Two lift chains pull a fork carriage up its mast. This part takes their pull into the welded carriage.

Datum: the carriage's upright back plate, front face, on the centreline. Two side cheeks stand ahead of that plate, with inner faces ±212 mm from the centreline, and reach 148 mm forward. Rungs of the mast sweep past from 155 mm forward.

To be held:
- chain anchors, M16 studs with nuts above and below, 111.75 mm forward, ±180 mm
- a cable gland, M20 × 1.5, 108 mm forward, 122 mm to the left as seen from the front
- the height sensor's wire, M6, 118 mm forward, on the centreline

Each chain pulls up with 6.5 kN at rated load and 8 kN when the relief valve opens. If one breaks, the other takes 13 kN. 400 a year.

A flat shelf between the cheeks, welded to them and to the back plate, carries the chains on three edges. It is a rectangle, 424 × 148 mm, laser-cut from S235. Its front is level with the cheeks and 7 mm clear of the rungs.

The anchors are only 32 mm from the cheeks, so the levers are short. A broken chain is the worst case: 13 kN × 32 mm = 0.42 kN m. Spreading at 45° from the anchor, it reaches the cheek over only 64 mm of the 19.05 mm plate, and that is 107 MPa. S235 of this thickness yields at 225 MPa, and the weld to the back plate lowers the stress further.

The plate's thickness also gives the gland and the sensor's wire deep threads, so neither needs a nut. The anchors get 17.5 mm clearance holes; their nuts set the chains' length and share the load between them.

All four features lie in one flat piece, so the chains, the cable and the wire drop straight without brackets.

The part in CadQuery (millimetres):

```python
"""Carriage yoke. The back plate's front face is at x = -143.25; +x is forward, -y is left as seen from the front, and z = 0 is the underside."""

import cadquery as cq

SIDES = (-1, 1)
T19 = 19.05
T25 = 25.4
T32 = 31.75
GLAND = 20  # cable glands M20 x 1.5
CLEAR = {3: 3.4, 4: 4.5, 5: 5.5, 6: 6.6, 8: 9, 10: 11, 12: 13.5, 16: 17.5}
CHEEK_Y = 212
PULLEY_X = 14
PULLEY_TREAD = 76
PULLEY_BEARING, SHEAVE_BEARING = (30, 62, 16), (25, 52, 15)  # bore, outside and width of 6206 and 6205
PULLEY_SEAT, SHEAVE_SEAT = 2 * PULLEY_BEARING[2], SHEAVE_BEARING[2]
CHAIN_Y = 180
CHAIN_D = 15
CHAIN_R = (PULLEY_TREAD + CHAIN_D) / 2
PIN_STEP = 4.5
HANGER_Y = CHAIN_Y - PULLEY_SEAT / 2 - PIN_STEP
SHEAVE_ROOT = 92
MAST_CABLE = 6.5
SHEAVE_R = (SHEAVE_ROOT + MAST_CABLE) / 2
SHEAVE_Y = HANGER_Y - T25 - PIN_STEP - SHEAVE_SEAT / 2
BACK_X = -175
CHEEK_FRONT = 5
WIRE_AT = (-25, 0)


result = (
    cq.Workplane("XY")
    .moveTo(BACK_X + T32, 0)
    .rect(CHEEK_FRONT - BACK_X - T32, 2 * CHEEK_Y, centered=(False, True))
    .pushPoints([(PULLEY_X - CHAIN_R, s * CHAIN_Y) for s in SIDES])
    .circle(CLEAR[16] / 2)
    .pushPoints([(PULLEY_X - SHEAVE_R, -SHEAVE_Y)])
    .circle(GLAND / 2)
    .pushPoints([WIRE_AT])
    .circle(6 / 2)
    .extrude(T19)
)
```
